This is the lower half of a push cleaner's frame. In mm from the tool's rear (x), axis (y) and mid-height (z), reels of 3.2 bore turn at (22, −7.1) and (61, −14.5), the second above a pinion; a pawl has 2.1 holes at (39.6, −15.0) and (43.3, −6.7); a roller of 2.4 bore turns at (86.9, −8.65); the lid closes at z = 4.1. A slider travels 8 rearward from x = 90; its 11 N spring seats at (60, 5.2), and its sprung nib, 0.9 wide at (58.5, −2.2), must click late in each push. Clean tape runs along y = 1.6, apart from the used roll. The nozzle must stop at x = 92 while the shell pushes with 50 N through a 1.8 × 5.5 slot at (51.5, −4.7, −6.8). The supply must show through a 13 × 6.5 window at (31.7, −8.5). Six feet must bear on the insides of the two shells, about 6.0 to 6.7 below mid-height. Make 100,000 yearly.

The supply has to show through the frame, and many small posts must stand in exact places, so I mould the base in clear polycarbonate as an open tray. It parts at the rim, and one core forms everything inside.

Both axles are 3.0 mm at the foot, for 0.1 mm of play a side there. Their draft opens this to 0.18 mm at the top, where the second reel runs. Four of the posts end in 1.6 mm studs, staked over the lid into 3.2 mm heads.

A 1 mm deep track in the floor holds the click ramp. The nib climbs one side, drops off its square end at 7.5 mm of travel, and returns on the other side. A thin wall separates clean tape from the used roll, and ribs carry that roll.

Outside, a hollow pane fills the window. A barb 5.3 mm wide takes the shell's push: 50 N on about 0.7 mm of height is 13 MPa. Its long sloping foot spreads the load into the floor, and a tongue at the front stops the nozzle.

The part in FreeCAD (millimetres):

```python
"""Chassis base. A tray with the axles, tape guides, fixed metering post and the slider's guides"""

import FreeCAD as App
import Part
from FreeCAD import Vector
from math import asin, atan2, cos, degrees, radians, sin, tan

HALF = 8.5
DRAFT = 0.6
PLAY = 0.1
STROKE = 8
REAR, FLANK = (21, -8.5), 12
DISC = (62.5, -8.5)
SEAM_R = 20.5
WINDOW, WINDOW_L, WINDOW_W = (31.7, -8.5), 13, 6.5
SLOT, SLOT_L, SLOT_W = (51.5, -4.7), 1.8, 5.5
CORE_ANGLE = FLANK + 1  # the rear shell's room opens this way, past its waist
ACROSS = (-40, -24, -8.5, 0, 7, 14)
FRONT_ROOF = [(0, 4.6, 6.7, 7.4, 7.05, 6.4, 4.6), (62, 3.9, 6.05, 6.8, 6.45, 5.8, 4.0), (84, 2.4, 5.5, 6.55, 6.2, 5.55, 3.7),
              (110, -1.0, 2.8, 5.7, 5.9, 5.2, 3.0)]
REAR_ROOF = [(0, -1.2, 3.2, 4.5, 4.1, 3.1, 1.5), (9, 0.2, 4.9, 6.1, 5.7, 4.8, 3.1), (22, 1.8, 5.7, 6.8, 6.4, 5.7, 4.1),
             (46, 5.0, 6.45, 7.05, 6.65, 5.95, 4.35), (100, 6.0, 7.05, 7.65, 7.25, 6.55, 4.95)]
BORE_START, TONGUE_L, TONGUE_W = 91.3, 0.8, 6.6
CASE_END = BORE_START - PLAY
CASE, PLATE, BARB_TOP, BARB_FOOT, CASE_R = 5.2, 1.1, 7.5, 12, 15.6
FLOOR, DECK = PLATE - CASE, -2.1  # the slider runs between these levels, under the tape
SUPPLY = (22, -7.1)
TAKE_UP = (61, -14.5)
TAKE_UP_R = 7.5
AXLE_D = 3
PIN_D = 2
POST_D = 2.2
ROLLER_R = 2.3
TAPE_W = 3.4
TAPE_T = 0.1
RUN = 1.6
LANE = 0.4
WRAP, ROLL_REST = ROLLER_R + TAPE_T / 2, -TAPE_W / 2 - 0.25
FIXED_POST = (86.9, -RUN - 3 * WRAP)
GUIDES = [(39, RUN + AXLE_D / 2 + PLAY), (45, RUN - AXLE_D / 2 - PLAY)]
STUDS, STUD_D, STAKE_D, STAKE_H = [SUPPLY, TAKE_UP, GUIDES[0], FIXED_POST], 1.6, 3.2, 0.6
FEET = [(15, 0), (15, -15), (34, 1), (34, -18), (57, -22), (57, 3)]
GATE_ROOM = 0.4  # over each gate's vestige
RACK_END = 57
RACK_BACK = -6.8
FLANGE = 1.9
REEL_TOP = -FLOOR - GATE_ROOM - PLAY
PAWL_ANGLE = -24
PAWL = App.Placement(Vector(*SUPPLY, 0), App.Rotation(Vector(0, 0, 1), PAWL_ANGLE))
PAWL_MIDDLE = ((TAKE_UP[0] - SUPPLY[0]) * cos(radians(PAWL_ANGLE)) + (TAKE_UP[1] - SUPPLY[1]) * sin(radians(PAWL_ANGLE))) / 2
PAWL_PINS = [(PAWL_MIDDLE, 0), (PAWL_MIDDLE, 9)]
SLIDER_BACK = 79.5
STEM = 4.4
CLICK_Y = -2.2
CLICK_L = 21
CLICK_AT = 7.5
NIB_W = 0.9
TRACK_DEPTH = 1
NIB = (SLIDER_BACK - CLICK_L, CLICK_Y - NIB_W / 2)  # the corner of its square face that leads the way back
SPRING_Y, SEAT_T, LUG_T, ROD_D = 5.2, 2.2, 2, 1.8
RETURN_SPRING = {"wire": 0.5, "outer": 4, "active_coils": 30, "free_length": 42, "fitted_length": 28}  # 6.9 to 10.9 N
LUG = CASE_END - PLATE - PLAY - LUG_T
SPRING_SEAT = LUG - RETURN_SPRING["fitted_length"]


def polar(centre, r, angle):
    return centre[0] + r * cos(radians(angle)), centre[1] + r * sin(radians(angle))


def rise(run):
    return run * tan(radians(DRAFT))


def prism(points, direction):
    """A closed polygon, extruded."""
    return Part.Face(Part.makePolygon(points + points[:1])).extrude(direction)


def block(x0, x1, y0, y1, z0, z1, taper=0):
    """A block that stands on z0 and narrows toward z1."""
    if taper == 0:
        return Part.makeBox(x1 - x0, y1 - y0, abs(z1 - z0), Vector(x0, y0, min(z0, z1)))
    sections = []
    for z, d in ((z0, 0), (z1, abs(z1 - z0) * tan(radians(taper)))):
        corners = [Vector(x0 + d, y0 + d, z), Vector(x1 - d, y0 + d, z), Vector(x1 - d, y1 - d, z), Vector(x0 + d, y1 - d, z)]
        sections.append(Part.makePolygon(corners + corners[:1]))
    return Part.makeLoft(sections, True, True)


def post(at, d, z0, z1):
    """A drafted round post, d across at z0."""
    return Part.makeCone(d / 2, d / 2 - rise(z1 - z0), z1 - z0, Vector(*at, z0))


def vault(rows):
    """All that lies under a crowned face."""
    sections = []
    for x, *heights in rows:
        points = [Vector(x, y, z) for y, z in zip(ACROSS, heights)]
        crown = Part.BSplineCurve()
        crown.interpolate(points)
        sides = Part.makePolygon([points[-1], Vector(x, ACROSS[-1], -4), Vector(x, ACROSS[0], -4), points[0]])
        sections.append(Part.Wire([crown.toShape()] + sides.Edges))
    return Part.makeLoft(sections, True, True)


def case_plan(z, inset):
    """The outline of the case, moved in by inset, with an arc round each hollow corner."""
    top, waist = SUPPLY[1] + CASE_R, degrees(asin((TAKE_UP[1] - SUPPLY[1] + CASE_R) / CASE_R))
    r = CASE_R - inset
    notch, hip = polar(TAKE_UP, CASE_R, waist - 180), polar(TAKE_UP, CASE_R, -50)
    bend, nose = (82, -18.5), (CASE_END, -13.4)
    # inward normals of the two slanted walls
    n1 = degrees(atan2(bend[1] - hip[1], bend[0] - hip[0])) + 90
    n2 = degrees(atan2(nose[1] - bend[1], nose[0] - bend[0])) + 90
    end = CASE_END - inset
    x, y = polar(bend, inset, n2)
    front = (end, y + (end - x) * tan(radians(n2 - 90)))

    def line(a, b):
        return Part.LineSegment(Vector(*a, z), Vector(*b, z)).toShape()

    def arc(a, b, c):
        return Part.Arc(Vector(*a, z), Vector(*b, z), Vector(*c, z)).toShape()

    def corner(at, a0, a1):
        return arc(polar(at, inset, a0), polar(at, inset, (a0 + a1) / 2), polar(at, inset, a1))

    return Part.Wire([
        arc((SUPPLY[0], top - inset), (SUPPLY[0] - r, SUPPLY[1]), (SUPPLY[0], SUPPLY[1] - r)),
        line((SUPPLY[0], SUPPLY[1] - r), polar(notch, inset, 90)),
        corner(notch, 90, waist),
        arc(polar(TAKE_UP, r, waist - 180), polar(TAKE_UP, r, -100), polar(TAKE_UP, r, -50)),
        corner(hip, 130, n1),
        line(polar(hip, inset, n1), polar(bend, inset, n1)),
        corner(bend, n1, n2),
        line(polar(bend, inset, n2), front),
        line(front, (end, top - inset)),
        line((end, top - inset), (SUPPLY[0], top - inset)),
    ])


def case_room():
    """The inside of the chassis, with the gap that the slider leaves by."""
    mouth = case_plan(-FLOOR, PLATE)
    bottom = case_plan(FLOOR, PLATE + rise(-2 * FLOOR))
    room = Part.makeLoft([mouth, bottom], True, True)
    return room.fuse(block(CASE_END - 3, CASE_END + 1, -STEM - 2 * PLAY, STEM + 2 * PLAY, -FLOOR, FLOOR, DRAFT))


def pane_hollow():
    (x, y), long, wide = WINDOW, WINDOW_L / 2 - PLAY - PLATE, WINDOW_W / 2 - PLAY - PLATE
    return block(x - long + 0.7, x + long, y - wide, y + wide, -FLOOR, BARB_TOP - PLATE, DRAFT)


def case_half(rim):
    """A chassis half from its rim up, with feet, a tongue that sits in the collar, and the window pane and barb that the shells snap on."""
    (wx, wy), (sx, sy) = WINDOW, SLOT
    pane, barb, catch = (WINDOW_L / 2 - PLAY, WINDOW_W / 2 - PLAY), SLOT_L / 2 - PLAY, BARB_TOP
    chamfer = 0.4
    half = Part.makeLoft([
        case_plan(rim, 0.002),  # a hair in, so that the hollow corners have their arcs here too
        case_plan(CASE - chamfer, rise(CASE - chamfer - rim)),
        case_plan(CASE, rise(CASE - rim) + chamfer),
    ], True, True)
    half = half.fuse(block(CASE_END - 1, CASE_END + TONGUE_L, -TONGUE_W / 2, TONGUE_W / 2, -FLOOR, CASE))
    outline = [(wx - pane[0], CASE), (wx + pane[0], CASE), (wx + pane[0], catch), (wx - pane[0] + 2.5, catch), (wx - pane[0], catch - 1)]
    window = prism([Vector(x, wy - pane[1], z) for x, z in outline], Vector(0, 2 * pane[1], 0))
    half = half.fuse(window).cut(pane_hollow())
    # the barb takes the hand's push, and its long foot spreads it
    outline = [(sx - barb, CASE), (sx + BARB_FOOT, CASE), (sx + barb, CASE + PLATE), (sx + barb, catch - 0.7), (sx - barb + 0.4, catch), (sx - barb, catch)]
    wide = SLOT_W / 2 - PLAY
    hook = prism([Vector(x, sy - wide, z) for x, z in outline], Vector(0, 2 * wide, 0))
    half = half.fuse(hook)
    rear_roof = vault(REAR_ROOF).rotated(Vector(*REAR, 0), Vector(0, 0, 1), CORE_ANGLE).translated(Vector(0, 0, -PLAY / 2))
    front_roof = vault(FRONT_ROOF).translated(Vector(0, 0, -PLAY / 2))
    for at in FEET:
        roof = rear_roof if at[0] < DISC[0] - SEAM_R else front_roof
        half = half.fuse(post(at, PIN_D, CASE, HALF).common(roof))
    return half


def click_track():
    """A hollow in the floor round a ramp. On the push the nib climbs the ramp, drops off its square end and strikes the ledge;
    on the return it passes on the ramp's other side"""
    ledge = NIB_W + PLAY / 2
    hollow = [(-2.6, -2.1), (CLICK_AT + 0.5, -2.1), (CLICK_AT + 0.5, 2), (-PLAY, 2), (-PLAY, ledge), (-2.6, ledge)]
    ramp = [(0, -0.85), (1.4, -0.7), (3.2, 0.4), (1.8, 0.7), (0, -0.35)]
    hollow, ramp = [
        prism([Vector(NIB[0] - CLICK_AT + x, NIB[1] + y, FLOOR) for x, y in points], Vector(0, 0, -TRACK_DEPTH))
        for points in (hollow, ramp)
    ]
    return hollow.cut(ramp)


staked = True

top, rib_end, track = -FLOOR, SLIDER_BACK - STROKE - 0.4, click_track().BoundBox
slot = (SPRING_Y - ROD_D / 2 - PLAY, SPRING_Y + ROD_D / 2 + PLAY)
part = (
    case_half(FLOOR)
    .mirror(Vector(0, 0, 0), Vector(0, 0, 1))
    .fuse(block(track.XMin - PLATE, track.XMax + PLATE, track.YMin - PLATE, track.YMax + PLATE, -CASE, -CASE - TRACK_DEPTH))
    .cut(case_room())
    .cut(click_track())
)
for at in (SUPPLY, TAKE_UP):
    part = part.fuse(post(at, AXLE_D, FLOOR, REEL_TOP + PLAY))
for at in GUIDES:
    part = part.fuse(post(at, AXLE_D, FLOOR, top))
part = part.fuse(post(TAKE_UP, AXLE_D + 1.6, FLOOR, FLOOR + GATE_ROOM - PLAY))  # the pinion's thrust face
part = part.fuse(post(FIXED_POST, POST_D + 1.2, FLOOR, DECK)).fuse(post(FIXED_POST, POST_D, DECK, top))
for pin in PAWL_PINS:
    centre = PAWL.multVec(Vector(*pin, 0))
    at = (centre.x, centre.y)
    part = part.fuse(post(at, AXLE_D, FLOOR, FLANGE)).fuse(post(at, PIN_D, FLANGE, top - PLAY))
head = (STAKE_D, STAKE_H) if staked else (STUD_D, STAKE_H * (STAKE_D / STUD_D) ** 2)
for z, (d, high) in ((REEL_TOP, (STUD_D, CASE - REEL_TOP)), (CASE, head)):
    for at in STUDS:
        part = part.fuse(Part.makeCylinder(d / 2, high, Vector(*at, z)))
# ribs under the used roll; the last one guides the rack
rib_l = CASE_R - TAKE_UP_R + 0.5
rib_start = (TAKE_UP_R + CASE_R - 1.5) / 2 - rib_l / 2
for angle in (180, 225, 270, 315, 360):
    rib = Part.makeBox(rib_l, PLATE, ROLL_REST - FLOOR, Vector(TAKE_UP[0] + rib_start, TAKE_UP[1] - PLATE / 2, FLOOR))
    part = part.fuse(rib.rotated(Vector(*TAKE_UP, 0), Vector(0, 0, 1), angle))
part = part.fuse(block(RACK_END - STROKE + 1, rib_end, RACK_BACK + PLAY, RACK_BACK + PLAY + PLATE, FLOOR, ROLL_REST))
# wall between the used roll and the clean tape
part = part.fuse(block(GUIDES[1][0], rib_end, RUN - LANE - PLATE, RUN - LANE, FLOOR, top - PLAY, DRAFT))
# spring seat, slotted for the slider's rod
part = part.fuse(block(SPRING_SEAT - SEAT_T, SPRING_SEAT, slot[0] - PLATE, SUPPLY[1] + CASE_R - 0.5, FLOOR, FLANGE, DRAFT))
part = part.cut(block(SPRING_SEAT - SEAT_T - 1, SPRING_SEAT + 1, *slot, -ROD_D / 2 - PLAY, top, -DRAFT))

result = part.removeSplitter()
Part.show(result)
```
